A blue status lamp inside a pool robot needs a clear window in the body's front. The lamp is sealed by itself, so the window only passes light and keeps dirt and fingers off. It goes into an opening 47.3 mm wide and 6.3 high in a plastic wall 3.5 thick, which leans back by about 7 degrees, from outside, and the hull behind leaves 10 mm of depth from the wall's outer face. It should sit nearly flush, stay in when a hose is turned on it, and need no tool or glue on the assembly line. Sun, chlorine and 60,000 a year are to be reckoned with.

Clear, tough and springy enough to snap in: polycarbonate fits all three. It must be a UV-stabilised grade, since plain polycarbonate yellows and turns brittle in the sun. The few parts per million of chlorine in pool water do it little harm, as the legs stand free of stress once they are in. The window is a lens 47 by 6 mm and 2.4 thick, with a leg at either end.

A lip at each end, 0.8 thick, rests on the wall's outside and sets the depth. Behind the wall, barbs on the legs catch by about 0.5 a side. The legs are 1.1 thick and short, because the depth is limited, but as they are squeezed the long lens bows as well and shares the movement. Their tips slant inward to start them in the opening.

The grip is about 1 mm longer than the wall is thick, which allows for the wall's slope. No seal is needed. The section is the same over the whole height apart from rounded ends and draft, so a two-part mould without slides makes it, parted at mid-height. With faces straight along the mould's pull, the clear lens would drag and scuff, so they have a draft of 1 degree each way from the middle, which takes 0.05 off each face at top and bottom. The sizes given above are those at mid-height.

The part in CadQuery (millimetres):

```python
"""Light window."""

import math
import cadquery as cq

DRAFT = 1.0  # the window's, in degrees, each way from mid-height, where the mould parts
LIGHT_W = 47
LIGHT_H = 6
SHELL_WALL = 3.5


def both_sides(half):
    """A right half's points and their mirror images, in order."""
    return [*half, *((-x, y) for x, y in reversed(half) if x)]


def make_light_window():
    """Its face lies toward -y, 1 to 2 proud of the leaning wall, on which its lips bear at y = -0.15, near their lower ends; z is up."""
    half = LIGHT_W / 2
    depth = LIGHT_H / 2
    outline = cq.Workplane("XY").polyline(both_sides([(0, -1.2), (half + 0.9, -0.9), (half + 0.9, -0.1), (half, -0.1), (half, SHELL_WALL + 0.9), (half + 0.6, SHELL_WALL + 0.9), (half - 0.3, 6.5), (half - 1.1, 6.5), (half - 1.1, 1.2)])).close()
    middle = outline.val()
    upper = outline.extrude(depth, taper=DRAFT)

    # the lower half keeps its inner corners sharp
    inset = depth * math.tan(math.radians(DRAFT))
    bottom = middle.offset2D(-inset, "intersection")[0].translate(cq.Vector(0, 0, -depth))
    lower = cq.Workplane(obj=cq.Solid.makeLoft([middle, bottom], True))

    rounded = cq.Workplane("XY").box(LIGHT_W + 2, 20, LIGHT_H).edges("|Y").fillet(1.6)
    return upper.union(lower).intersect(rounded)


result = make_light_window()
```
